- Seals a battery hatch on the deck of a small workboat against rain and waves.
- Datum: centre of the hatch mouth, which is 744 x 144 mm with 12 mm corners.
- Underneath is a flat plastic rim, at least 24 mm wide all round the mouth.
- On top is a flat aluminium cover, 800 x 196 x 3 mm.
- Twelve M6 screws hold the cover, at 72, 216 and 360 mm each way along the length and 84 mm each side of centre.
- Each screw enters an insert whose flange, 11 mm across, stands 2.8 mm above the rim. The cover comes to rest on these flanges.
- The hatch is opened to reach the batteries, so the seal must recover.
- Salt water, -10 to 50 °C; 100 a year.

The cover stops on metal flanges 2.8 mm high, so the gap is fixed however hard the screws are pulled. Closed-cell foam 4 mm thick is then squeezed by 1.2 mm, or 30 %. Closed cells take up no water.

The ring is cut in one piece, 792 x 192 mm outside, so it has no joint to leak. It is 24 mm wide all round.

The holes are 11.5 mm, which lets the foam drop over the 11 mm flanges without riding up on them. That leaves about 6 mm of foam on each side of a hole, so the seal also runs past the screws on the inside.

A laser cuts outline and holes in one pass from flat sheet and needs no cutting die.

The part in FreeCAD (millimetres):

```python
"""Hatch gasket."""

import FreeCAD as App
import Part
from FreeCAD import Vector

SIDES = (1, -1)  # port, starboard
HATCH_MOUTH = (744, 144, 12)
COAMING_W = 24
GASKET_T = 4
GASKET_HOLE = 11.5
HATCH_SCREWS = [(144 * (k - 2.5), s * (HATCH_MOUTH[1] + COAMING_W) / 2) for k in range(6) for s in SIDES]


def oblong(length, width, radius, thickness):
    """A plate with rounded corners, centred on the origin in x and y."""
    box = Part.makeBox(length, width, thickness, Vector(-length / 2, -width / 2, 0))
    corners = [e for e in box.Edges if e.BoundBox.XLength < 0.01 and e.BoundBox.YLength < 0.01]
    return box.makeFillet(radius, corners)


length, width, radius = HATCH_MOUTH
thickness = GASKET_T
screws = HATCH_SCREWS
d = GASKET_HOLE

piece = oblong(length + 2 * COAMING_W, width + 2 * COAMING_W, radius + COAMING_W, thickness)
piece = piece.cut(oblong(length, width, radius, thickness))
piece = piece.cut([Part.makeCylinder(d / 2, thickness, Vector(x, y, 0)) for x, y in screws])

result = piece
Part.show(result)
```
